A tin robot's head needs a round ear on each cheek, 100,000 a year. The ear also hides the place where the antenna is hooked in. The cheek is flat 0.25 mm sheet that may be pierced, with room for an ear up to 14 mm across.

From the ear's centre, the antenna's hole lies 1.5 mm forward and 3 mm up. Its 0.8 mm wire leaves the hole with a 1 mm bend and runs straight up, with its outer side 0.86 mm off the cheek. The ear must cover hole and bend and let the wire out without lifting off the cheek. It carries no load but handling, and may stand out 13 mm at most, level with the arms.

The hole lies 3.4 mm from the centre, so a cup of 12 mm diameter covers it and the wire's bend with room to spare. It is drawn from 0.25 mm tinplate, 3.2 mm deep with a 1 mm edge radius. A dome 9.2 mm across and 2.2 mm high gives it the look of a dial and stiffens the flat. The whole stands 5.4 mm high.

The wire leaves through a notch in the rim, 1.3 mm wide and 1.1 mm deep. That clears the 0.8 mm wire on both sides and above, so the rest of the rim can sit flat on the cheek.

Three tabs, 2.4 mm wide and 120 degrees apart, pass through the cheek and fold inward behind it. The notch lies midway between two of them, so no tab meets the wire. The same ear fits both cheeks: turned over, its notch still points up to the wire.

The model, in OpenSCAD:

```openscad
// Ear, about its own centre, with its rim on z = 0 and its dome toward +z, away from the cheek.
// The notch is on +x, which on the head points up and 14.5 degrees forward, to where the wire crosses the rim.

$fn = 96;
eps = 0.01;

TIN = 0.25;                 // tinplate
LAP = 0.03;                 // room for the varnish between two sheets
TAB_W = 2.4;
TAB_FOLD = 1.8;
EAR_D = 12;
EAR_H = 3.2;
EAR_R = 1;
EAR_DOME_D = 9.2;
EAR_DOME_H = 2.2;
EAR_NOTCH = [1.3, 1.1];
EAR_TABS = [60, 180, 300];

folded = true;

// Half profile of the cap of a ball, of this height above y = 0; with a wall, the room inside it.
module dome(diameter, height, wall = 0) {
    radius = (pow(diameter, 2) / 4 + pow(height, 2)) / (2 * height);
    intersection() {
        translate([0, height - radius]) circle(radius - wall);
        translate([0, -wall - LAP]) square(radius);
    }
}

// Half profile of a round pressing with a rounded edge; with a wall, the room inside it.
module boss(radius, height, edge, wall = 0, skirt = 0) {
    r = radius - wall;
    h = height - wall;
    e = edge - wall;
    hull() {
        translate([0, -skirt]) square([r, h - e + skirt]);
        translate([0, -skirt]) square([r - e, h + skirt]);
        translate([r - e, h - e]) circle(e);
    }
}

module tab_places(length) {
    for (a = EAR_TABS)
        rotate(a) translate([EAR_D / 2, 0]) square([length, TAB_W], center = true);
}

// Tabs on the rim of a pressing at z = 0: they pass a sheet of thickness `through` and are folded inward under it.
module rim_tabs(outer, inner, through, folded, fold = TAB_FOLD) {
    depth = through + LAP + TIN + (folded ? 0 : fold);
    translate([0, 0, -depth])
        linear_extrude(depth + eps)
            intersection() {
                difference() {
                    circle(d = outer);
                    circle(d = inner);
                }
                tab_places(4 * TIN);
            }
    if (folded)
        translate([0, 0, -depth])
            linear_extrude(TIN)
                intersection() {
                    circle(d = outer);
                    tab_places(2 * (fold + TIN));
                }
}

module ear_body(wall, skirt = 0) {
    rotate_extrude() {
        boss(EAR_D / 2, EAR_H, EAR_R, wall, skirt);
        translate([0, EAR_H]) dome(EAR_DOME_D, EAR_DOME_H, wall);
    }
}

difference() {
    ear_body(0);
    ear_body(TIN, 1);
    translate([EAR_D / 2, 0, 0])
        cube([2, EAR_NOTCH[0], 2 * EAR_NOTCH[1]], center = true);
}
rim_tabs(EAR_D, EAR_D - 2 * TIN, TIN + LAP, folded);
```
